Wanted: the disc that carries three swinging blades under a robotic mower.

Datum: the shaft's axis, with z = 0 at the blades' underside.

- Hub above: its flange sits on the disc at z = 11. It has a 15.8 mm spigot, 2 mm deep, and three M4 threads at 13 mm radius. The shaft's screw and washer also lie below it and must stay above the blades.
- Blades: 0.8 mm thick, 18 mm wide, 3.1 g each. They reach 26 mm beyond their pivots and 10 mm behind them.
- Tip circle 173 mm with the blades flung out.
- Blade screws: M4 with 8 mm of thread and a shoulder 1.5 mm high. Owners change the blades often.
- A blade that hits a stone must fold back to within 5 mm of the disc's edge.
- 3,000 rpm, wet grass, stones.
- 120,000 a year.

A 173 mm tip circle with blades that reach 26 mm puts the pivots at 60 mm radius. The disc's edge is at 70 mm. A blade flung out stands 16 mm past it. Turned a quarter back, only its corner still stands out, by about 4 mm.

At 3,000 rpm each 3.1 g blade pulls with about 21 N. Glass-filled nylon, 3 mm thick, takes that and the knocks, and moulding gives the dished form in one shot. The middle rises to the hub's seat at 11 mm, which lifts all the hub's screw heads above the blades.

Further out the underside lies at 1.5 mm, level with the top of the screws' shoulders, so a 0.8 mm blade keeps 0.7 mm of play. A short lip hangs at the rim. It is cut away within 30 mm of each pivot, so the blades swing freely.

Owners would soon strip threads in plastic, so three bosses take metal M4 inserts in 5.6 mm holes. The usual 8 mm long M4 insert, pressed in hot, wants that size: a 5 mm hole is about 0.6 mm too tight, and in it the insert pushes up plastic, sits askew or splits the boss. Round the 5.6 mm holes the 10.5 mm bosses keep a wall of over 2.4 mm.

The part in FreeCAD (millimetres):

```python
"""Blade disc. Own origin: in the plane of the blades."""

import math
import FreeCAD as App
import Part
from FreeCAD import Vector

WALL = 3.0  # the disc's thickness
RIB_DRAFT = math.tan(math.radians(0.6))
CORNER = WALL / 2
DISC_R = 70
PIVOT_R = 60
BLADE = (36, 18, 0.8)
BLADE_TAIL = 10
BLADE_REACH = BLADE[0] - BLADE_TAIL
BLADE_SHOULDER = 1.5
HUB_SEAT, HUB_SCREW_R = 11, 13  # the seat lies above the blades


def ring(count, radius, start=0.0):
    return [(radius * math.cos(a := math.radians(start + 360 * k / count)), radius * math.sin(a)) for k in range(count)]


def contour(corners):
    """A closed wire through corners (x, z, radius), anticlockwise."""
    edges, ends = [], []
    for k, corner in enumerate(corners):
        before, here, after = (Vector(p[0], 0, p[1]) for p in (corners[k - 1], corner, corners[(k + 1) % len(corners)]))
        if len(corner) < 3:
            ends.append((here, None, here))
            continue
        u, v = (here - before).normalize(), (after - here).normalize()
        turn = u.getAngle(v)
        r = corner[2]
        leg, rise = r * math.tan(turn / 2), r * (1 / math.cos(turn / 2) - 1)
        ends.append((here - u * leg, here + (v - u).normalize() * rise, here + v * leg))
    for (a, middle, b), following in zip(ends, ends[1:] + ends[:1]):
        if middle is not None:
            edges.append(Part.Arc(a, middle, b).toShape())
        edges.append(Part.LineSegment(b, following[0]).toShape())
    return Part.Wire(edges)


def peg(x, y, d, root, tip, draft=RIB_DRAFT):
    """A round boss or core, d across at its tip."""
    return Part.makeCone(d / 2 + (tip - root) * draft, d / 2, tip - root, Vector(x, y, root))


def hole(x, y, r):
    return Part.makeCylinder(r, HUB_SEAT + 10, Vector(x, y, -5))


HUB_HOLES = ring(3, HUB_SCREW_R, 60)

under, seat = BLADE_SHOULDER, HUB_SEAT
profile = contour([(0, seat - WALL), (23, seat - WALL), (25, seat - 4), (31, under), (DISC_R - 2.2, under, CORNER), (DISC_R - 2, -1), (DISC_R, -1), (DISC_R - 0.2, under + 2), (DISC_R - 1.4, under + WALL),
                   (32.2, under + WALL, CORNER), (26.8, seat - 1.6), (24, seat), (0, seat)])
disc = Part.Face(profile).revolve(Vector(0, 0, 0), Vector(0, 0, 1), 360)

swing = BLADE_REACH + 4
disc = disc.cut([peg(x, y, 2 * math.hypot(swing, 5), -2, under, 0.2) for x, y in ring(3, PIVOT_R)]).removeSplitter()  # scallops in which the blades swing
disc = disc.fuse([peg(x, y, 10.5, under + 1, under + 9) for x, y in ring(3, PIVOT_R)]).removeSplitter()

# the feet of the bosses
feet = [e for e in disc.Edges
        if isinstance(e.Curve, Part.Circle) and e.Curve.Radius < 6 and abs(e.CenterOfMass.z - under - WALL) < 0.1]
disc = disc.makeFillet(CORNER, feet)

holes = [hole(x, y, 2.8) for x, y in ring(3, PIVOT_R)]  # for the M4 inserts, pressed in hot
holes += [hole(x, y, 2.25) for x, y in HUB_HOLES]
holes.append(hole(0, 0, 8))
disc = disc.cut(holes).removeSplitter()

result = disc
Part.show(result)
```
